Inside the robot's chest a battery of 4.6 kg needs something to stand on. The same part ties the front and back plates of the chest frame together. One a robot, 50 a year.

Measured from the middle of the battery bay:

- Front and back plates: inner faces at y ±67. Each is held by two M4 screws at x ±60, at one height.
- Side plates: inner faces at x ±74. They are not joined to you.
- Battery: 140 wide, standing from y -66 to 84, so it runs out through the back plate.
- Cable tie pads, 12 x 12, are bonded underneath at (±65, -12) and (65, 12).

Steps and stumbles can multiply the battery's weight by five. Keep it light, since it rides high on a walking machine.

Five times 4.6 kg is about 225 N, which is little for a plate of this size. The screws decide the thickness: an M4 thread in the edge needs metal around it, and 8 mm leaves 2 mm on each side. The threads are 10 mm deep. 6061 is strong enough and costs less than 7075.

The plate is 144 x 134 mm. It fills the gap between front and back plates exactly, as it sets their distance, and stays 2 mm clear of each side plate.

Two windows of 52 x 100 mm take the weight from about 0.42 to 0.19 kg. Between them a 12 mm rib runs from front to back under the middle of the battery. The side borders are 14 mm wide, enough for the 12 mm tie pads. The end borders are 17 mm, so the threads end in solid metal.

The model, in build123d:

```python
"""Battery shelf."""

import math
from build123d import *

CAGE_HALF = 67
DECK_T = 8
SHELF_SCREWS = (-60, 60)
BATTERY = (140, 150, 150)
PITCH = {2.5: 0.45, 3: 0.5, 4: 0.7, 5: 0.8, 6: 1.0, 8: 1.25, 10: 1.5}
CUT = Mode.SUBTRACT
Y = Vector(0, 1, 0)
SIDES = (1, -1)


def across(axis, at):
    """The sketch plane square to an axis: x shows (y, z), y shows (x, z), z shows (x, y)."""
    return {"x": Plane.YZ.offset(at), "y": Plane.XZ.offset(-at), "z": Plane.XY.offset(at)}[axis]


def outline(*corners):
    """A polygon sketch; a third number rounds that corner."""
    if sum(a[0] * b[1] - a[1] * b[0] for a, b in zip(corners, corners[1:] + corners[:1])) < 0:
        corners = corners[::-1]
    bends = []
    for before, corner, after in zip(corners[-1:] + corners[:-1], corners, corners[1:] + corners[:1]):
        tip = Vector(corner[:2])
        if len(corner) == 2:
            bends.append([tip])
            continue
        back, on = (Vector(before[:2]) - tip).normalized(), (Vector(after[:2]) - tip).normalized()
        half = math.radians(back.get_angle(on)) / 2
        reach = corner[2] / math.tan(half)
        bends.append([tip + back * reach, tip + (back + on).normalized() * corner[2] * (1 / math.sin(half) - 1), tip + on * reach])
    with BuildSketch(mode=Mode.PRIVATE) as sketch:
        with BuildLine():
            for bend, following in zip(bends, bends[1:] + bends[:1]):
                if len(bend) == 3:
                    ThreePointArc(*bend)
                if (following[0] - bend[-1]).length > 1e-6:
                    Line(bend[-1], following[0])
        make_face()
    return sketch.sketch


def oblong(u0, u1, v0, v1, radius=0):
    return outline(*((u, v, radius) if radius else (u, v) for u, v in ((u0, v0), (u1, v0), (u1, v1), (u0, v1))))


def pad(sketch, axis, start, end, mode=Mode.ADD):
    """Extrudes a sketch along an axis, from start to end."""
    way = {"x": (1, 0, 0), "y": (0, 1, 0), "z": (0, 0, 1)}[axis]
    return extrude(across(axis, min(start, end)) * sketch, abs(end - start), dir=way, mode=mode)


def spin(corners, place=Location(), mode=Mode.ADD):
    """Revolves a profile of (radius, height) about the z axis of a place."""
    plane = Plane(place)
    return revolve(place * (Plane.XZ * outline(*corners)), Axis(plane.origin, plane.z_dir), mode=mode)


def facing(origin, z, y=None):
    """A place whose z axis, and y axis if given, point the stated ways."""
    return Plane(origin, z_dir=z).location if y is None else Plane(origin, Vector(y).cross(Vector(z)), z).location


def tapped(places, thread, depth):
    """Blind threads, with three pitches of core hole and the drill's point under them."""
    core, floor = (thread - PITCH[thread]) / 2, -depth - 3 * PITCH[thread]
    sink(places, [(0, 0), (thread / 2, 0), (thread / 2, -depth), (core, -depth), (core, floor), (0, floor - 0.6 * core)])


def sink(places, profile):
    with BuildPart(mode=Mode.PRIVATE) as cutter:
        spin(profile)
    with Locations(*places):
        add(cutter.part, mode=CUT)


def toward(way, points):
    """Places on a face that looks along way."""
    return [facing(point, way) for point in points]


def edge_places(half, height, spots, side):
    """Screw places in the edge of a cross plate."""
    return toward(Y * side, [(x, side * half, height) for x in spots])


def cross_plate(half, screws):
    pad(oblong(-half, half, -CAGE_HALF, CAGE_HALF, 3), "z", 0, DECK_T)
    for side in SIDES:
        pad(oblong(side * 6, side * (half - 14), -CAGE_HALF + 17, CAGE_HALF - 17, 8), "z", 0, DECK_T, CUT)
        tapped(edge_places(CAGE_HALF, DECK_T / 2, screws, side), 4, 10)


with BuildPart() as part:
    cross_plate(BATTERY[0] / 2 + 2, SHELF_SCREWS)

result = part.part
```
